- Carries one side of a round steel pot that is lifted with two hands, sometimes full of water.
- Load: 115 N upward at the grip.
- The pot is 277 mm across outside, with a wall only 1 mm thick. Its rim, 247 mm above the table, bulges to 289 mm across over the top 7 mm.
- A lid 302 mm across lies on the rim, its underside 246 mm above the table. It must lift off freely, with fingers on the handle.
- Everything must stay within 210 mm of the pot's axis.
- Wet hands, soapy water, resin drips.
- 6,000 a year.

A bent rod gives a smooth grip from one piece of stock. It is 7 mm stainless 304, the pot's own metal, so it welds to the wall and resists washing.

Each end is a straight upright leg 30 mm long that touches the round wall along a line. The resistance weld can run along it and spread the load over the thin sheet. Above the legs the rod bends outward and rises at 20° to the horizontal. The bow's top stays at 232 mm, 14 mm under the lid.

The bow reaches 184 mm from the axis, leaving 38 mm between wall and rod for fingers and 115 mm between the arms for the hand.

The grip lies 52 mm out from the legs, so the pull bends the top of each leg toward the pot with 115 × 52 / 2 = 2,990 N mm, or 89 MPa. A 5 mm rod would see 244 MPa and yield. The weld on the 1 mm wall still needs a pull test.

The part in FreeCAD (millimetres):

```python
"""Handle."""

import math

import FreeCAD as App
import Part
from FreeCAD import Vector

POT_R = 137.5
POT_H = 247
POT_T = 1
ROD_D, HANDLE_Z, HANDLE_LEG, HANDLE_KNEE, HANDLE_LEAN = 7, POT_H - 76, 30, 12, 70
HANDLE_ARM, HANDLE_CORNER, HANDLE_TURN, HANDLE_BOW = 14, 25, 65, 110
HANDLE_Y = HANDLE_CORNER + (HANDLE_BOW - HANDLE_CORNER) * math.cos(math.radians(HANDLE_TURN))
HANDLE_START = Vector(math.sqrt((POT_R + POT_T + ROD_D / 2) ** 2 - HANDLE_Y**2), -HANDLE_Y, HANDLE_Z)


def knee_point(angle):
    """Point on the knee's arc after a lean of angle degrees."""
    a = math.radians(angle)
    return HANDLE_START + Vector(HANDLE_KNEE * (1 - math.cos(a)), 0, HANDLE_LEG + HANDLE_KNEE * math.sin(a))


leg = [
    Part.makeLine(HANDLE_START, knee_point(0)),
    Part.Arc(knee_point(0), knee_point(HANDLE_LEAN / 2), knee_point(HANDLE_LEAN)).toShape(),
]

# The bow lies in XY, with its arm along +x from the origin
turn = math.radians(HANDLE_TURN)
corner_centre = Vector(HANDLE_ARM, HANDLE_CORNER, 0)
bow_centre = corner_centre - Vector(math.sin(turn), -math.cos(turn), 0) * (HANDLE_BOW - HANDLE_CORNER)
up = Vector(0, 0, 1)
bow = [
    Part.makeLine(Vector(0, 0, 0), Vector(HANDLE_ARM, 0, 0)),
    Part.makeCircle(HANDLE_CORNER, corner_centre, up, 270, 270 + HANDLE_TURN),
    Part.makeCircle(HANDLE_BOW, bow_centre, up, 270 + HANDLE_TURN, 360),
]
knee = App.Placement(knee_point(HANDLE_LEAN), App.Rotation(Vector(0, 1, 0), HANDLE_LEAN - 90))

path = Part.Wire(leg + [edge.transformed(knee.toMatrix()) for edge in bow])
profile = Part.Wire(Part.makeCircle(ROD_D / 2, HANDLE_START, up))
half = Part.Solid(path.makePipeShell([profile], True, False))
handle = half.fuse(half.mirror(Vector(0, 0, 0), Vector(0, 1, 0)))

result = handle
Part.show(result)
```
